Three small magnets under a centrifuge rotor's hub tell the drive which rotor is fitted, and they unbalance it. We need a plug to go opposite each one.

Every plug sits in a blind pocket, 5.1 mm across and 3.3 mm deep, that opens downward at a radius of 21 mm. It must match a magnet's 0.49 g, stay below the pocket's mouth and not be read as a magnet by the sensor that passes underneath. At 15,000 rpm it pushes outward with about 25 N. The rotor is autoclaved at 121 °C. Quantity: 3,000 a year.

The pocket holds 67 mm³, so 0.49 g needs a density above 7.3 g/cm³. Aluminium would have to be about 9 mm long. Stainless 303 fits, turns freely, stands the autoclave and is too weakly magnetic to pass for a magnet.

At 5 mm diameter the plug leaves 0.05 mm all round for adhesive. Its length follows from the mass: 3.15 mm, less the edge chamfers, gives 61.2 mm³ x 0.0080 = 0.49 g. That leaves it 0.15 mm below the mouth.

The pocket's wall takes the 25 N outward push, so the adhesive only has to stop the plug dropping out. The plug is turned and parted from rod, with 0.2 mm chamfers at both ends, so it goes in either way round.

The model, in CadQuery:

```python
"""Counterweight. A magnet has the same diameter and chamfers, but is 3 mm long."""

import cadquery as cq

MAGNET_D = 5
MAGNET_EDGE = 0.2
WEIGHT_H = 3.15  # stainless of a magnet's mass

result = (
    cq.Workplane("XY")
    .circle(MAGNET_D / 2)
    .extrude(WEIGHT_H)
    .faces("<Z or >Z")
    .edges()
    .chamfer(MAGNET_EDGE)
)
```
